- Seals the door of a wafer box against particles, all round its rim.
- Door outline: 365 x 307 mm, corner radius 21. Depths are from the door's face, distances inward from its outline.
- Door groove: from 18 to 21.5 deep, open outward at 8.5 and closed at 12.3.
- Frame: a flat land, 21.6 deep, from 1.6 to 5.4 inward, facing the door's face.
- Play: the latched door stands 0.2 mm off its stop, and a full load may bow its rim by another 0.5.
- The latch allows the whole seal about 50 N of push.
- Changed by hand between trips, without glue. It meets the air round the wafers.
- -20 to 60 °C, washing at 70 °C; 100,000 a year.

About 1.3 m of seal may push with only 50 N, or 0.04 N/mm. A solid cord can't be that soft, so this seal bends instead of being squeezed. A bridge 1 mm thick reaches out of the groove and carries a narrow bead 3.8 mm inside the outline, over the middle part of the land. With the door on its stop, the land bends the bead back by 1.6 mm. After 0.7 mm of lift and bow, 0.9 mm remain.

The root holds itself. Two ridges on each side make it about 4.2 mm high in a 3.5 mm groove, a squeeze of about 17%, which also seals the door's side.

TPE of 50 Shore A is moulded as one endless loop, so there is no joint to leak. The mould parts in the middle of the bridge, away from the bead's tip and the ridges, where flash would break the seal.

The part in CadQuery (millimetres):

```python
"""Gasket. Of 50 Shore A, drawn free: a root whose two ridges the door's groove squeezes, and a bridge that the frame's land bends by its bead."""

import cadquery as cq

DOOR_W, DOOR_H, DOOR_R = 365, 307, 21
SEAL_FACE = -18
GROOVE = -21.5
GROOVE_OUT = -8.5
GROOVE_IN = -12.3
SEAL_TOP = -21.6
SEAL_BEAD, SEAL_BEND, BRIDGE_T = -3.8, 1.6, 1  # of the gasket, with the door on its standoff

ridges = [(GROOVE_IN + out, rise) for out, rise in ((0.05, -0.5), (0.6, 0.3), (1.1, 0.3), (1.8, -0.6), (2.5, 0.35), (3, 0.35))]  # section
bridge, bead = GROOVE + BRIDGE_T, SEAL_TOP - SEAL_BEND

section = [
    *[(out, GROOVE - rise) for out, rise in ridges],
    (GROOVE_OUT - 0.3, GROOVE),
    (SEAL_BEAD - 0.7, GROOVE),
    (SEAL_BEAD - 0.3, bead),
    (SEAL_BEAD + 0.3, bead),
    (SEAL_BEAD + 0.7, GROOVE),
    (SEAL_BEAD + 0.7, bridge),
    (GROOVE_OUT, bridge),
    *[(out, SEAL_FACE + rise) for out, rise in reversed(ridges)],
]

# The door's outline, from the low end of its +x side
x, y, r = DOOR_W / 2, DOOR_H / 2, DOOR_R
path = (
    cq.Workplane("XY")
    .moveTo(x, r - y)
    .lineTo(x, y - r)
    .tangentArcPoint((-r, r))
    .lineTo(r - x, y)
    .tangentArcPoint((-r, -r))
    .lineTo(-x, r - y)
    .tangentArcPoint((r, -r))
    .lineTo(x - r, -y)
    .tangentArcPoint((r, r))
    .wire()
)

result = (
    cq.Workplane("XZ", origin=(x, r - y, 0))
    .polyline(section)
    .close()
    .sweep(path)
)
```
